At the end of a grapple's jaw lever, a hydraulic cylinder pushes on a 50 mm pin held between two outer tines. One of these parts in each tine carries the pin. From the middle plane, the tine's 15 mm plate lies between 130 and 145 mm and has a 60.4 mm hole; a moving link bar ends at 98 mm and must not be touched. The cylinder loads the pin through two bushes centred at 36 mm, with up to 79.5 kN each as it grips, and 95.4 kN each when a load forces the jaws open against its holding valve, which relieves at 300 bar. When a blow pushes the fully open jaw further, the part also lands on a hollow seat in the frame, between 112 and 127 mm, made for a 70 mm round. The pin does not turn in it. Mud and blows are usual. 400 are needed a year.

The pin's bending decides how far this sleeve reaches inward. If the tine alone held the pin, the lever from bush to support would be 130 - 36 = 94 mm: 95.4 kN x 94 mm / 12,270 mm³ = 731 MPa. The sleeve runs on 31 mm from the tine and stops 1 mm short of the link bar. Support can then begin at 100 mm, behind the finished bore's 1 mm lead-in, and the stress falls to 498 MPa, or somewhat more as the load spreads along the bore.

The outside is 70 mm, to match the frame's seat, and leaves a 10 mm wall round the pin. A 60 mm spigot, 15 mm long, fills the hole in the tine and locates the sleeve for welding.

It is a turned S355 part, which welds well to the tine. The 50 mm bore is finished after welding, together with its partner, because weld shrinkage would otherwise put the two out of line. A sleeve turned to the full 50 mm would leave nothing to cut, so this one is turned to 48 mm, which leaves 1 mm all round. The spigot's play in the tine can take 0.2 mm of that, and the rest is for shrinkage. The lead-ins are turned 2 mm deep, so that 1 mm of each remains in the finished bore.

The model, in CadQuery:

```python
"""Lever sleeve, as turned for welding; its bore is finished to 50 mm afterwards. z = 0 is the tine's inner face, 130 mm from the middle plane, and z rises toward that plane."""

import cadquery as cq

PLATE = 15  # thickness of the outer tine
NEAR_OUTER = 145
TIMING_OUTER = 98
NEAR_INSIDE = NEAR_OUTER - PLATE
END_PLAY = 1  # between the sleeve and the link bar
CYLINDER_PIN_D = 50
BORE_STOCK = 1  # left all round the bore, to be cut once both sleeves are welded in
SLEEVE_D, SLEEVE_SPIGOT = 70, 60

length = NEAR_INSIDE - TIMING_OUTER - END_PLAY
spigot = cq.Workplane("XY").circle(SLEEVE_SPIGOT / 2).extrude(-PLATE).faces("<Z").edges().chamfer(1)
sleeve = (
    cq.Workplane("XY")
    .circle(SLEEVE_D / 2)
    .extrude(length)
    .faces(">Z")
    .edges()
    .chamfer(1)
    .union(spigot)
    .faces(">Z")
    .workplane()
    .hole(CYLINDER_PIN_D - 2 * BORE_STOCK)
    .faces("<Z or >Z")
    .edges(cq.selectors.RadiusNthSelector(0))
    .chamfer(1 + BORE_STOCK)  # a lead-in of 1 remains in the finished bore
)

result = sleeve
```
